This is the visible outer half of a toy dog's rigid right foreleg. Measure from the shoulder axis, down the leg and forward, and outward from the seam with the inner half; above 24 mm down, that seam curves toward the trunk, 8 mm by the top. The inner half sends 2.6 mm screws outward at (-8, 14) and (83, 11.5); its wells meet the bosses of this half 6 mm inward at the first and 3 mm outward at the second. A knee disc sits at (35, -10), 14.6 mm out, with a 5.2 mm stem and a 1.2 x 8.4 mm key. On the axis, the hub's socket ends 4.6 mm out under a 4.9 mm screw head; the leg is pressed on its shaft from outside. A soft sole, 5.6 mm thick, ends 95 mm down and hooks in by two ribs with 4 mm necks, from -8 to 3 and from 15 to 20 mm forward, split by the seam; a barrel-shaped ankle patch, 17 x 21 mm, is trapped at (73.5, 3). The paw takes 30 N sideways. Yearly need: 100,000.

The leg is a closed box of two shells, stiff against the sideways push, and the screws that close it come from the inner side, so that none shows here. I mould this half in ABS with 1.6 mm walls. The middle toe has a room of its own for that: the paw's room stops 3.6 mm behind its tip, and so thick a lump would leave a sink mark on this visible face. The toe's room reaches 2 mm further, so that 1.6 mm is left there too. It begins just ahead of the ankle patch's scoop, whose floor it would thin further back.

Two bosses, at thigh and paw, take the screws. At the knee there is only a hole with a keyed slot: the disc's own stem takes the third screw, and the key stops it from turning.

Pressing the leg on its shaft would dent a thin shell. A hollow post, 7.6 mm outside, therefore stands inside on the shoulder axis and ends at the socket's head. The push runs straight through it to the hub, and its 5.6 mm bore clears the screw head there.

The floor of the paw has half slots that close round the sole's ribs, and a pin holds the ankle patch in its scoop. Sole and patch are trapped as the halves meet, without glue. A decorative groove, 0.5 mm deep, leaves 1.1 mm of wall.

The part in build123d (millimetres):

```python
"""Right foreleg outer."""

import functools
import math
from bisect import bisect
from itertools import accumulate
from build123d import *

DRAFT = 0.7
LEAN = 1.5  # draft of the sculpted skins at their parting lines
SHUT_OFF = 3  # lean of the edges of windows, along which the halves of a mould meet
CORNER = 0.8
PLAY = 0.1
PILOT = 2.0
BOSS = 5.2
WELL_FLOOR = 1.6
ARM_ROWS = ((-23, -5, 13, -4, 4, 0, 2.2, 3), (-11, -18, 27, -9, 12, 0, 2.2, 3.4), (7, -23, 29, -12, 17, 0, 2.3, 3.4),
            (20, -25, 14, -13, 16, 0, 2.4, 3.2), (31, -25, 3, -13, 13, 0, 2.6, 3), (47, -25, 2, -13, 13.5, 0, 2.7, 2.8))
SHIN_ROWS = ((39, -22, -1, -11, 11, 0, 2.6, 2.6), (50, -23, 0, -12, 13, 0, 2.6, 2.6), (62, -16, 1, -12, 12, 0, 2.6, 2.6), (78, -10, 6, -12, 12, 0, 2.6, 2.6))
THIGH_ROWS = ((-26, -9, 15, -4, 5, 0, 2.2, 3), (-16, -22, 25, -10, 11, 0, 2.2, 3.6), (1, -26, 28, -14, 13, 0, 2.2, 3.6),
              (17, -30, 18, -15, 11, 0, 2.4, 3.4), (30, -32, 4, -15, 11, 0, 2.9, 3.2))
CALF_ROWS = ((22, -26, 2, -12, 8, 0, 3, 3), (31, -29, 0, -14, 10, 0, 3, 3), (42, -33, -6, -14, 11, 0, 3, 3), (51, -36, -10, -14, 11, 0, 3, 3))
HOCK_ROWS = ((43, -30, -12, -11, 9, 0, 2.6, 2.6), (55, -30, -12, -11, 9, 0, 2.6, 2.6), (69, -22, -6, -11, 10, 0, 2.6, 2.6))
PAW_ROWS = ((-17, 5, 18, -10, 10, 0, 3, 3), (-14, -2, 27, -16.5, 16.5, 0, 3.2, 3.2), (-3, -7, 30, -17, 17, 0, 3.4, 3.4), (6, -6, 28, -17, 17, 0, 3.4, 3.4),
            (9, -5, 18, -16, 16, 0, 3.4, 3.4), (16, -5, 23, -17, 17, 0, 3.2, 3.2), (22, -3, 18, -16.5, 16.5, 0, 3, 3), (23, 3, 11, -12, 12, 0, 2.6, 2.6))
TOE_ROWS = ((4, 3, 16, -6, 6, 0, 2.6, 2.6), (11, -3, 22, -8, 8, 0, 2.6, 2.6), (19, -3, 22, -8, 8, 0, 2.6, 2.6), (24.5, -2, 17, -7.5, 7.5, 0, 2.4, 2.4),
            (25, 3, 11, -4.5, 4.5, 0, 2.2, 2.2))
SOLE = 5.6
SOLE_RIBS = ((-10, 1), (13, 18))
ANKLE_AT, ANKLE, ANKLE_END, ANKLE_WIDTH = (1, 21.5), 17, 14.4, 21
PAW_SCREW, THIGH_SCREW = (9.5, 12, 3), (-8, 14, -6)
KNEE = 16.4
KNEE_STEM = 8.6
KNEE_KEY = (1.2, 8.4)  # across the disc's stem
LEG_WALL, LEG_MIDDLE, LEG_RELIEF = 1.6, 1.0, 0.5
SEAM_KNEE = 24  # above this the leg's seam curves in toward the trunk
LEGS = {
    "fore": dict(track=49, ring=2.4, top=-23, sweep=8, paw=(95, 2, 0), knee=(35, -10, 14.6), limbs=((ARM_ROWS, 45), (SHIN_ROWS, None)),
                 groove=((-18, 6.7), (-8, 5), (5, 11), (9, 10), (9, 19), (10.2, 19), (10.2, 1), (13, -12), (20, -20), (19, -21), (11.8, -12.5),
                         (9, 1.5), (6, 4), (-8, 0), (-18, 2.5))),
    "hind": dict(track=53, ring=2.9, top=-26, sweep=11, paw=(84, -7, 11), knee=(22, -20, 11.4), limbs=((THIGH_ROWS, 28), (CALF_ROWS, 49), (HOCK_ROWS, None)),
                 groove=((-21, 11), (-15, 8.6), (-8, 6.3), (4, 2.4), (8, -8), (2.5, -10), (-1, -2.5), (-5.5, -1.5), (-9, -6.2), (-14, -5.2), (-17, -1.7),
                         (-17.5, 3), (-22, 6))),
}
HUB_Y = (27.2, 30, 31.5, 35.9, 46.2, 52)  # inner end, flange, flange, shoulder, end of the key, outer end
PRESS_POST = (7.6, 5.6)


def slope(degrees):
    return math.tan(math.radians(degrees))


def polar(r, degrees, centre=(0, 0)):
    return centre[0] + r * math.cos(math.radians(degrees)), centre[1] + r * math.sin(math.radians(degrees))


X, Y, Z = Vector(1, 0, 0), Vector(0, 1, 0), Vector(0, 0, 1)


def peg(d, at, way, length, draft=DRAFT):
    """A round post or hole, d across where it starts, that widens along its way."""
    plane, far = Plane(at, z_dir=way), d / 2 + length * slope(draft)
    return Solid.make_cone(d / 2, far, length, plane) if draft else Solid.make_cylinder(d / 2, length, plane)


def cut_off(room, at, out, corner):
    """A part of a leg, or the room in it, up to an end that has draft to both sides of the seam; in the room its corner is rounded."""
    room = room - past(at, out, Z)
    ends = [edge for face in room.faces().filter_by(GeomType.PLANE) if face.normal_at().dot(out) > 0.99 for edge in face.edges()]
    return room.fillet(corner, [edge for edge in ends if edge.geom_type != GeomType.LINE]) if corner else room


def block(x0, x1, y0, y1, z0, z1):
    return Solid.make_box(abs(x1 - x0), abs(y1 - y0), abs(z1 - z0), Plane((min(x0, x1), min(y0, y1), min(z0, z1))))


def rectangle(x0, x1, y0, y1):
    (x0, x1), (y0, y1) = sorted((x0, x1)), sorted((y0, y1))
    return [(x0, y0), (x1, y0), (x1, y1), (x0, y1)]


def grown(points, by):
    """A polygon with every side moved outward."""
    ring = [Vector(p) for p in points]
    hand = math.copysign(1, sum(a.cross(b).Z for a, b in zip(ring, ring[1:] + ring[:1])))
    outs = [(b - a).normalized().cross(Z) * hand for a, b in zip(ring, ring[1:] + ring[:1])]
    return [tuple(p + (a + b) * (by / (1 + a.dot(b))))[:2] for p, a, b in zip(ring, outs[-1:] + outs, outs)]


def outline(points, z, by=0.0, radius=0.0):
    wire = Wire.make_polygon([(x, y, z) for x, y in grown(points, by)])
    return Face(wire).fillet_2d(radius + by, wire.vertices()).outer_wire() if radius else wire


def prism(points, z0, z1, draft=DRAFT, radius=0.0, by=0.0):
    """A polygon carried from z0 to z1, widening by its draft."""
    if not draft:
        return Solid.extrude(Face(outline(points, z0, by, radius)), Z * (z1 - z0))
    return Solid.make_loft([outline(points, z0, by, radius), outline(points, z1, by + abs(z1 - z0) * slope(draft), radius)], ruled=True)


def past(at, out, pull):
    """All that lies beyond a face which has draft to both sides of the parting."""
    plane, far = Plane(at, x_dir=pull, z_dir=out), 100
    corners = [(0, 0), (far, -far * slope(DRAFT)), (far, far), (-far, far), (-far, -far * slope(DRAFT))]
    return Solid.extrude(Face(Wire.make_polygon([plane.from_local_coords((x, -far, z)) for x, z in corners])), plane.y_dir * 2 * far)


def blend(rows, t):
    """The row at t (0 to 1) on the smooth curve that the rows steer."""
    k = min(3, len(rows) - 1)
    spans = len(rows) - k
    knots = [0] * k + [i / spans for i in range(spans + 1)] + [1] * k
    first = min(int(t * spans), spans - 1)
    d = list(rows[first:first + k + 1])
    for r in range(1, k + 1):
        for j in range(k, r - 1, -1):
            f = (t - knots[first + j]) / (knots[first + j + k + 1 - r] - knots[first + j])
            d[j] = [a + f * (b - a) for a, b in zip(d[j - 1], d[j])]
    return d[k]


def laid(rows, wall, closed):
    """The rows moved in by a wall, with a tip at each closed end. A room runs past an open end."""
    rows, out = [r if len(r) == 8 else (r[0], -r[1], *r[1:]) for r in rows], []
    for k, r in enumerate(rows):
        a, b = rows[max(k - 1, 0)], rows[min(k + 1, len(rows) - 1)]
        way = (k == 0) - (k == len(rows) - 1)
        shut = way and closed[way < 0]
        steps = [wall * (0.6 if shut else min(math.hypot(1, (b[i] - a[i]) / (b[0] - a[0])), 1.6)) for i in range(1, 5)]
        x, y = r[0] + way * (wall if shut else -abs(wall) / 2), (r[1] + r[2]) / 2
        out.append((min(x, rows[-1][0] - wall - 0.5) if closed[1] and way >= 0 else x, min(r[1] + steps[0], y - 0.5), max(r[2] - steps[1], y + 0.5),
                    min(r[3] + steps[2], r[5] - 0.5), max(r[4] - steps[3], r[5] + 0.5), *r[5:]))
    first, last = ([(r[0], (r[1] + r[2]) / 2, (r[1] + r[2]) / 2, r[5], r[5], *r[5:])] for r in (out[0], out[-1]))
    return first * closed[0] + out + last * closed[1]


def stations(rows, wall, closed):
    """Rows at even steps along a skin."""
    rows = laid(rows, wall, closed)
    t0, t1 = 0.004 * closed[0], 1 - 0.004 * closed[1]
    ts = [t0 + (t1 - t0) * k / 200 for k in range(201)]
    fine = [blend(rows, t) for t in ts]
    run = [0, *accumulate(sum(math.hypot(b[0] - a[0], b[i] - a[i]) for i in range(1, 5)) for a, b in zip(fine, fine[1:]))]
    count = len(rows) * (2 + sum(closed))
    spots = [(min(bisect(run, s := run[-1] * k / count), 200) - 1, s) for k in range(count + 1)]
    return [blend(rows, ts[i] + (ts[i + 1] - ts[i]) * (s - run[i]) / (run[i + 1] - run[i])) for i, s in spots]


def section(row, lean=0.0, lift=0.0):
    x, y0, y1, z0, z1, mid, above, below = row
    points = []
    for k in range(32):
        c, s = polar(1, (k - 7) * 360 / 32)
        n, high = (above, z1 - mid) if s > 0 else (below, mid - z0)
        r = (abs(s) ** n + abs(c) ** n) ** (-1 / n)
        points.append((x, (y0 + y1) / 2 + ((y1 - y0) / 2 - slope(lean) * high * abs(r * s)) * r * c, mid + lift + high * r * s))
    return Wire([Edge.make_spline(points, periodic=True, parameters=list(range(33)))])


def body(rows, wall=0.0, closed=(True, True), lean=LEAN, seam=lambda x: 0):
    """A smooth solid along x; with a wall, the room inside it."""
    return Solid.make_loft([section(r, lean, seam(r[0])) for r in stations(rows, wall, closed)])


def pilot(at, way, depth, d=PILOT):
    """A cored hole for a tapping screw, with its lead-in."""
    return peg(d, at, way, depth, -0.6).fuse(peg(d + 0.6, at, way, 0.4, -45))


def leg_seam(leg, x):
    return -LEGS[leg]["sweep"] * (max(SEAM_KNEE - x, 0) / (SEAM_KNEE - LEGS[leg]["top"])) ** 2


def inside_seam(leg, far=150):
    """All that lies on the trunk's side of a leg's seam."""
    start = LEGS[leg]["top"] - 25
    a, b = Vector(start, -far, leg_seam(leg, start)), Vector(SEAM_KNEE, -far, 0)
    corners = [b, (far, -far, 0), (far, -far, -far), (start, -far, -far), a]
    edges = [Edge.make_bezier(a, ((start + SEAM_KNEE) / 2, -far, 0), b), *(Edge.make_line(p, q) for p, q in zip(corners, corners[1:]))]
    return Solid.extrude(Face(Wire(edges)), Y * 2 * far)


def paw_place(leg):
    x, y, tilt = LEGS[leg]["paw"]
    return Location((x, y, 0), (0, 0, 90 + tilt))


@functools.cache
def paw_skin(wall=0.0):
    paw = body(PAW_ROWS, wall)
    return paw if wall else paw.fuse(body(TOE_ROWS, closed=(False, True)))


@functools.cache
def limb(leg, k, wall, corner=0.0):
    rows, cuff = LEGS[leg]["limbs"][k]
    solid = body(rows, wall, (k == 0, False), seam=lambda x: leg_seam(leg, x))
    return cut_off(solid, (cuff - wall, 0, 0), X, corner) if cuff else solid


@functools.cache
def leg_hull(leg, wall=0.0, corner=0.0):
    x, y, top = LEGS[leg]["knee"]
    with BuildPart() as hull:
        add(paw_place(leg) * cut_off(paw_skin(wall), (0, SOLE + wall, 0), -Y, corner))
        for k in range(len(LEGS[leg]["limbs"]))[::-1]:
            add(limb(leg, k, wall, corner))
        add(peg(KNEE - 2 * wall, (x, y, top - wall), -Z, top - 2, 1.5))
    return hull.part


def leg_screws(leg):
    x, y, top = LEGS[leg]["knee"]
    return [Vector(THIGH_SCREW), (paw_place(leg) * Pos(PAW_SCREW)).position, Vector(x, y, top - KNEE_STEM)]


def ankle_roll(by=0.0):
    half = ANKLE_WIDTH / 2 + by
    with BuildPart() as roll:
        with BuildSketch(Plane.XZ):
            with BuildLine():
                ThreePointArc((ANKLE_END / 2 + by, -half), (ANKLE / 2 + by, 0), (ANKLE_END / 2 + by, half))
                Polyline((ANKLE_END / 2 + by, half), (0, half), (0, -half), (ANKLE_END / 2 + by, -half))
            make_face()
        revolve(axis=Axis.Z)
    return roll.part.rotate(Axis.Z, 200)


def paw_openings(leg):
    """The pocket and scoop for the ankle patch, and the slots for the sole's ribs."""
    half, scoop = ANKLE_WIDTH / 2 + PLAY, [(0, 0), polar(15, -3), polar(15, 40), polar(13, 78)]
    pocket = ankle_roll(PLAY).fuse(*(prism(scoop, end, 0, SHUT_OFF, by=-2 * PLAY) for end in (half, -half)))
    slots = [block(a - PLAY, b + PLAY, SOLE - 1, SOLE + LEG_WALL + 0.3, -2.1, 2.1) for a, b in SOLE_RIBS]
    return [paw_place(leg) * cut for cut in (Pos(*ANKLE_AT) * pocket, *slots)]


def toe_room(leg):
    """The room in the middle toe, from just ahead of the ankle patch's scoop; it keeps a wall at the toe's tip."""
    tip, floor = TOE_ROWS[-1][0] - LEG_WALL, SOLE + LEG_WALL + CORNER / 2
    return paw_place(leg) * (body(TOE_ROWS, LEG_WALL, (False, True)) & prism(rectangle(18, tip, floor, 25), 10, -1, radius=CORNER))


def ankle_pin(leg, side):
    """The pin on which the ankle patch sits."""
    return paw_place(leg) * peg(4, (*ANKLE_AT, side * 0.85), Z * side, ANKLE_WIDTH)


def hub_floor(leg):
    return HUB_Y[-1] - LEGS[leg]["track"]


@functools.cache
def outer_half(leg):
    (x, y, top), post = LEGS[leg]["knee"], (0, 0, hub_floor(leg) + WELL_FLOOR)
    with BuildPart() as bosses:
        add([ankle_pin(leg, 1), *(peg(BOSS, at, Z, 25) for at in leg_screws(leg)[:2])])
        add(peg(PRESS_POST[0], post, Z, 25) - peg(PRESS_POST[1], post, Z, 25, -DRAFT))  # it leads the push straight to the hub as the leg goes on
        add(leg_hull(leg, LEG_MIDDLE), mode=Mode.INTERSECT)
    with BuildPart() as groove:
        add(prism(LEGS[leg]["groove"], -8, 20, 0))
        add(limb(leg, 0, LEG_RELIEF), mode=Mode.SUBTRACT)
    with BuildPart() as half:
        add(leg_hull(leg))
        add(inside_seam(leg), mode=Mode.SUBTRACT)
        add(groove.part, mode=Mode.SUBTRACT)
        add(leg_hull(leg, LEG_WALL, CORNER), mode=Mode.SUBTRACT)
        add(toe_room(leg), mode=Mode.SUBTRACT)
        add(paw_openings(leg), mode=Mode.SUBTRACT)
        add(bosses.part)
        add([pilot(at, Z, 9.5) for at in leg_screws(leg)[:2]], mode=Mode.SUBTRACT)
        add(peg(BOSS + 0.5, (x, y, top - 4), Z, 5, 0), mode=Mode.SUBTRACT)
        add(Pos(x, y) * prism(around(KNEE_KEY), top - 4, top + 1, 0, by=2 * PLAY), mode=Mode.SUBTRACT)
    return half.part


def around(size):
    return rectangle(-size[0] / 2, size[0] / 2, -size[1] / 2, size[1] / 2)


result = outer_half('fore')
```
